- Leads rise through the middle of a robot's turning base joint, which holds grease. This piece stands still and keeps the two apart.
- Datum: the underside of the base's ceiling, z = 0, with z up.
- Ceiling: a 115 mm bore, 38 mm long, with a 30° lead-in below; four M8 threads on a 137 mm circle at 45°. Below it, 200 mm across is free.
- From z = 38 up, the joint leaves a hole of 122 mm.
- A lip seal for a 115 mm h11 shaft runs from z = 301 to 313, where the turning roof ends. A harness bracket begins at z = 418.
- Bought edge bushes guard both rims. They fit a 101 mm bore, and their 102 mm barb catches 12.2 mm inside the rim.
- Grease must not leak through the ceiling. The roof swings ±160°.
- 200 a year.

Leads inside, grease outside: this is a flanged tube with a seal at each end. I turn it from S235 hollow bar and zinc plate it. The lip would wear the soft zinc and could leak along turning marks, so after plating the band from z = 299 to 313 is plunge-ground to bare steel, Ra 0.2 to 0.8 µm, and stays within h11.

The outside is 114.85 mm, within h11 for the lip seal, and the 101 mm bore leaves a wall of about 7 mm. The top stands at z = 331, 18 mm above the roof, so that what lies on the roof does not run in among the leads.

At the ceiling an O-ring of 3 mm cord sits in a groove at z = 22, well inside the 38 mm bore. The groove's root is 110.4 mm, which leaves 2.3 mm of height and squeezes the cord by about a quarter. A flange 156 mm across and 10 mm thick takes the four M8 screws from below.

Each end of the bore has a 103 mm groove, 12 to 18 mm inside the rim, for the bush's barb.

The model, in CadQuery:

```python
"""Cable tube."""

import cadquery as cq

CLEARANCE = {3: 3.4, 4: 4.5, 5: 5.5, 6: 6.6, 8: 9, 10: 11, 12: 13.5, 16: 17.5, 20: 22}
J1_REDUCER_OUT = 70
J1_REDUCER_GRIP = 38  # metal under the heads of the carrier's screws
TUBE_SEAL = (115, 130, 12)
TURRET_FLOOR = 440
J1_OUTPUT = TURRET_FLOOR - J1_REDUCER_OUT
BASE_CEILING = J1_OUTPUT - J1_REDUCER_GRIP
TUBE_PLAY = 0.15  # within the h11 that a shaft seal bears
CABLE_TUBE, TUBE_FLANGE = (TUBE_SEAL[0], 101), (156, 10)
TUBE_BOLTS = {"count": 4, "size": 8, "circle": 137, "start": 45}
TUBE_O_RING = 22  # over the tube's flange
BUSH_GROOVE = (103, 12, 18)
DECK = 645
CABLE_TUBE_TOP = DECK + 18 - BASE_CEILING


def disc(d, start, end):
    """A cylinder on the tube's axis between two heights."""
    return cq.Workplane("XY", origin=(0, 0, start)).circle(d / 2).extrude(end - start)


def piston_groove(bore, land, middle):
    """The groove for an O-ring that seals in a bore: it is squeezed by a quarter."""
    return (
        cq.Workplane("XY", origin=(0, 0, middle - 2))
        .circle(land / 2 + 1)
        .circle((bore - 4.6) / 2)
        .extrude(4)
    )


# flanged tube
body = (
    disc(TUBE_FLANGE[0], -TUBE_FLANGE[1], 0)
    .union(disc(CABLE_TUBE[0] - TUBE_PLAY, -TUBE_FLANGE[1], CABLE_TUBE_TOP))
    .cut(disc(CABLE_TUBE[1], -TUBE_FLANGE[1] - 1, CABLE_TUBE_TOP + 1))
)

# chamfers at both ends
body = (
    body.faces(">Z").edges().chamfer(2)
    .faces("<Z").edges(cq.selectors.RadiusNthSelector(0)).chamfer(2)
    .faces("<Z").edges(cq.selectors.RadiusNthSelector(-1)).chamfer(1)
)

# grooves for the O-ring and for the bushes at both ends
groove_d, near, far = BUSH_GROOVE
body = (
    body.cut(piston_groove(CABLE_TUBE[0], CABLE_TUBE[0] - TUBE_PLAY, TUBE_O_RING))
    .cut(disc(groove_d, CABLE_TUBE_TOP - far, CABLE_TUBE_TOP - near))
    .cut(disc(groove_d, near - TUBE_FLANGE[1], far - TUBE_FLANGE[1]))
)

# screws
screws = (
    cq.Workplane("XY", origin=(0, 0, -TUBE_FLANGE[1]))
    .polarArray(TUBE_BOLTS["circle"] / 2, TUBE_BOLTS["start"], 360, TUBE_BOLTS["count"])
    .circle(CLEARANCE[TUBE_BOLTS["size"]] / 2)
    .extrude(TUBE_FLANGE[1] + 1)
)

result = body.cut(screws)
```
